- Job: turn a crank's motion into two opposite up-and-down strokes, which swing a toy robot's arms.
- Datum: the rocker's pivot, a fixed stud 5 mm across with 2.3 mm between its shoulder and a retaining washer.
- Crank shaft 22 mm straight above, parallel to the stud. The 3.5 mm tip of its pin circles at a radius of 4.5 mm and reaches through the rocker's plane.
- The arm links slide upright at 16.2 mm on either side. Each has an eye 3.2 mm high and 5.2 mm wide, 2 mm above the pivot at mid-stroke. The links are 2 mm thick and run 0.3 mm in front of the rocker.
- Each link must move at least 3 mm up and down.
- Each link resists with up to 8 N, one upward and one downward.
- 65 to 80 cycles a minute, greased, indoors. 100,000 pieces a year.

A flat T does the job: a slotted lever up to the crank and an arm to each link. The tip swings it asin(4.5/22) = 12° each way, and at 16.2 mm that lifts the links 3.3 mm.

It is 2 mm thick, which leaves 0.3 mm of end play on the stud. With 8 N at each end, the lever's 5.4 mm neck sees 21 MPa where it leaves the 9 mm hub, and the 5 mm arms see 11 MPa. Acetal carries that and slides on the stud, the crank tip and the eyes without bushes.

The slot is 3.7 mm wide with 1.8 mm walls. Two 3 mm pegs point forward through the eyes. As the rocker swings they move up to 0.75 mm sideways, which the wide eyes allow.

Everything draws in one direction, so a plain two-part injection mould makes it.

The part in build123d (millimetres):

```python
"""Rocker. The pivot's axis is x = z = 0, z is up and the front is -y; y counts from a plane 12.4 mm in front of the plate.

CRANK_Z, ROCKER_Z and ROCKER_PIN_Z are heights from a line 7 mm above the pivot.
"""

import math
from build123d import *

DRAFT = 0.8
CRANK_Z = 15
PLAY = 0.2  # in running fits
LEG_Y = 4.8
LEG_T = 8
LEG_BACK = LEG_Y + LEG_T / 2
THROW = 4.5
CRANK_TIP = 3.5
HIP_PLATE_Y, HIP_PLATE_T, PLATE_T = LEG_BACK + 0.3, 3, 2
LINK_BACK = HIP_PLATE_Y + HIP_PLATE_T
LINK_Y = LINK_BACK - PLATE_T
ROCKER_Z, ROCKER_PIN_Z, ROCKER_PIN, ROCKER_Y = -7, -5, 3, LINK_BACK + 0.3
LINK_X = 16.2


def polar(radius, angle, about=(0, 0)):
    return about[0] + radius * math.cos(math.radians(angle)), about[1] + radius * math.sin(math.radians(angle))


def bearing(a, b):
    return math.degrees(math.atan2(b[1] - a[1], b[0] - a[0]))


def oblong(a, b, width):
    """A round-ended bar or slot whose ends are centred on a and b."""
    way = bearing(a, b)
    return [(*polar(width / math.sqrt(2), way + turn, end), width / 2 - 0.02) for end, turn in ((b, -45), (b, 45), (a, 135), (a, 225))]


def profile(outline, inset=0):
    """The face inside an outline, with every side moved inward by inset."""
    corners = [Vector(p[0], p[1]) for p in outline]
    sense = math.copysign(1, sum(a.cross(b).Z for a, b in zip(corners, corners[1:] + corners[:1])))
    turns = []
    for k, corner in enumerate(corners):
        come, go = (corner - corners[k - 1]).normalized(), (corners[(k + 1) % len(corners)] - corner).normalized()
        corner += Vector(0, 0, sense).cross(come + go) * (inset / (1 + come.dot(go)))
        radius = outline[k][2] if len(outline[k]) > 2 else 0
        radius = radius and max(radius - inset * sense * math.copysign(1, come.cross(go).Z), 0.1)
        reach = radius * math.tan(math.radians(come.get_angle(go)) / 2)
        turns.append((corner - come * reach, come, corner + go * reach, radius))
    edges = []
    for k, (start, come, end, radius) in enumerate(turns):
        edges.append(Edge.make_line(turns[k - 1][2], start))
        if radius:
            edges.append(Edge.make_tangent_arc(start, come, end))
    return Face(Wire(edges))


def across(y):
    """The sketch plane at y: its x is X, its y is Z, and it faces the front."""
    return Plane.XZ.offset(-y)


def tapered(outline, planes, length, draft, inset, mode):
    lean = abs(length) * math.tan(math.radians(draft))
    return loft([plane * profile(outline, inset + k * lean) for k, plane in enumerate(planes)], ruled=True, mode=mode)


def pad(outline, y0, y1, draft=DRAFT, inset=0, mode=Mode.ADD):
    """An (x, z) outline drawn along Y; it narrows toward y1."""
    return tapered(outline, (across(y0), across(y1)), y1 - y0, draft, inset, mode)


def rod(start, end, d, draft=0.0, mode=Mode.ADD):
    """A round post or hole, d across at start; it narrows toward end."""
    way = Vector(end) - Vector(start)
    plane, lean = Plane(start, z_dir=way), way.length * math.tan(math.radians(draft))
    add(Solid.make_cone(d / 2, d / 2 - lean, way.length, plane) if draft else Solid.make_cylinder(d / 2, way.length, plane), mode=mode)


def post(at, y0, y1, d, draft=0.0, mode=Mode.ADD):
    """A post along Y at (x, z)."""
    rod((at[0], y0, at[1]), (at[0], y1, at[1]), d, draft, mode)


def bore(at, y0, y1, d, draft=0.0):
    post(at, y0, y1, d, draft, Mode.SUBTRACT)


def pilot(at, mouth, floor, d, draft=0.0):
    """A hole along Y with a lead-in."""
    bore(at, mouth, floor, d, draft)
    bore(at, mouth, mouth + math.copysign(0.4, floor - mouth), d + 0.6, 45)


def peg(start, end, d, draft=0.0):
    """A round peg with a lead-in at its end."""
    neck = Vector(end) - (Vector(end) - Vector(start)).normalized() * 0.4
    rod(start, neck, d, draft)
    rod(neck, end, d - 2 * (neck - Vector(start)).length * math.tan(math.radians(draft)), 40)


def slotted_lever(pivot, pin, neck, wall, end):
    """The outlines of a lever from a pivot to the crank shaft: its neck, its head, and the slot in which the crank pin runs."""
    way, reach = bearing(pivot, (0, CRANK_Z)), math.dist(pivot, (0, CRANK_Z))
    near, far = (polar(reach + k * (THROW + 0.2), way) for k in (-1, 1))
    return oblong((0, 0), near, neck), oblong(polar(wall - end, way, near), polar(end - wall, way, far), pin + PLAY + 2 * wall), oblong(near, far, pin + PLAY)


ROCKER_STUD = 5

back, rise_z = ROCKER_Y + PLATE_T, ROCKER_PIN_Z - ROCKER_Z
neck, head, slot = slotted_lever((0, ROCKER_Z), CRANK_TIP, 5.4, 1.8, 1.8)
with BuildPart() as rocker:
    post((0, 0), ROCKER_Y, back, 9)
    for outline in (neck, head):
        pad(outline, ROCKER_Y, back, 0)
    pad(slot, ROCKER_Y, back, 0, mode=Mode.SUBTRACT)
    for side in (1, -1):
        pad(oblong((0, 0), (side * LINK_X, rise_z), 5), ROCKER_Y, back, 0)
        peg((side * LINK_X, ROCKER_Y, rise_z), (side * LINK_X, LINK_Y - 0.2, rise_z), ROCKER_PIN)
    pilot((0, 0), ROCKER_Y, back, ROCKER_STUD + PLAY)

result = rocker.part
```
